This beam is used twice in each machine, so 200 a year: once as the router's bridge, once as the track under its table. A carriage rolls along it and a screw inside it drives the carriage.

Take the back face and the centre line as datum. V-edged wheels run along both long edges, 30 mm from the back; their rims are 5.8 mm wide with 45 degree flanks. The 8 mm screw lies 31.5 mm from the back, in a nut block 34 mm wide that reaches down to 25.5 mm. End plates bolt to both ends with four M5 screws, at 30 mm each side and 30 from the back, and at 10 each side and 10 from the back. Brackets grip both edges 10 mm from the back, anywhere along them. On the bridge, two M5 pin tips slide 4.5 mm deep in the front, 30 mm each side.

The bridge carriage travels 350 mm and needs 75 mm more at each end. Supports are 340 mm apart; the load is 200 N in the plane of the width, 154 mm in front of the back.

Travel and end room add up to 350 + 2 x 75 = 500 mm, so that is the length. Wheels, brackets and pins all want grooves along the beam, and the nut needs an open trough. A stock 80 x 40 mm C-shaped slotted rail in 6063-T6 gives both, and sawing is all the shaping it needs.

Its trough is 40 mm wide and 20 deep, which leaves 3 mm on each side of the nut block. The slot mouths are 9.2 mm wide at 90 degrees and take the wheel flanks directly. One edge slot lies 30 mm from the back for the wheels, the other at 10 mm for the brackets, so the two don't meet.

Four core holes in each end are tapped M5, 14 mm deep, on the end plates' pattern.

The 80 mm side lies in line with the load. Even a plain 80 x 5 mm bar would bend only 200 x 340³ / (48 x 70 000 x 213 000) = 0.01 mm. The twist is to be tested.

The model, in FreeCAD:

```python
"""Long channel."""

import math
import FreeCAD as App
import Part
from FreeCAD import Vector

PITCH = 20
RAIL_R = 1.5
SLOT_MOUTH, SLOT_NECK, SLOT_LIP, SLOT_CHAMBER = 9.2, 6.2, 1.8, 11
CORE, WEB, CORE_HOLE = 7.8, 1.6, 4.2
SLOTS = [(k - 1.5) * PITCH for k in range(4)]
END_TAP_DEPTH = 14
LONG = 500
M5 = 5
END_SUNK = [(x, 30) for x in (SLOTS[0], SLOTS[3])]
END_PROUD = [(x, 10) for x in (SLOTS[1], SLOTS[2])]


def profile(cells, length):
    """The V-slot bar over these 20 mm cells: a slot in every free side, a hollow between neighbours."""
    half, core, lean = PITCH / 2, CORE / 2, WEB / math.sqrt(2)
    wall, chamber = half - SLOT_LIP, SLOT_CHAMBER / 2
    slot = [(core, core - lean), (chamber + lean, chamber), (wall, chamber), (wall, SLOT_NECK / 2),
            (half - (SLOT_MOUTH - SLOT_NECK) / 2, SLOT_NECK / 2), (half, SLOT_MOUTH / 2)]
    shoulder = chamber + SLOT_LIP
    beside_slot = [(core, core - lean), (shoulder, shoulder - lean), (shoulder, wall), (half, wall)]
    beside_hollow = [(core, core - lean), (wall + lean, wall), (half, wall)]
    sides = [(1, 0), (0, 1), (-1, 0), (0, -1)]
    cuts = []
    for x, y in cells:
        joined = [(x + u * PITCH, y + v * PITCH) in cells for u, v in sides]
        for k, (u, v) in enumerate(sides):
            left, right = ((beside_hollow if joined[(k + s) % 4] else beside_slot) if joined[k] else slot for s in (1, -1))
            corners = [(a, -b) for a, b in right] + left[::-1]
            points = [Vector(x + a * u - b * v, y + a * v + b * u, 0) for a, b in corners]
            face = Part.Face(Part.makePolygon(points + points[:1]))
            cuts.append(face.extrude(Vector(0, 0, length)))
        cuts.append(Part.makeCylinder(CORE_HOLE / 2, length, Vector(x, y, 0)))

    boxes = [Part.makeBox(PITCH, PITCH, length, Vector(x - half, y - half, 0)) for x, y in cells]
    bar = boxes[0].multiFuse(boxes[1:]).removeSplitter()
    # upright edges that belong to a single cell
    rails = [e for e in bar.Edges
             if abs(e.CenterOfMass.z - length / 2) < 0.001
             and sum(math.dist((e.CenterOfMass.x, e.CenterOfMass.y), c) < PITCH for c in cells) == 1]
    return bar.makeFillet(RAIL_R, rails).cut(cuts).removeSplitter()


CHANNEL_CELLS = [(x, PITCH / 2) for x in SLOTS] + END_SUNK
cells = CHANNEL_CELLS
length = LONG
top_taps = END_SUNK + END_PROUD
bottom_taps = END_SUNK + END_PROUD

part = profile(cells, length)
holes = []
for taps, z in ((top_taps, length - END_TAP_DEPTH), (bottom_taps, 0)):
    for x, y in taps:
        holes.append(Part.makeCylinder(M5 / 2, END_TAP_DEPTH, Vector(x, y, z)))

result = part.cut(holes)
Part.show(result)
```
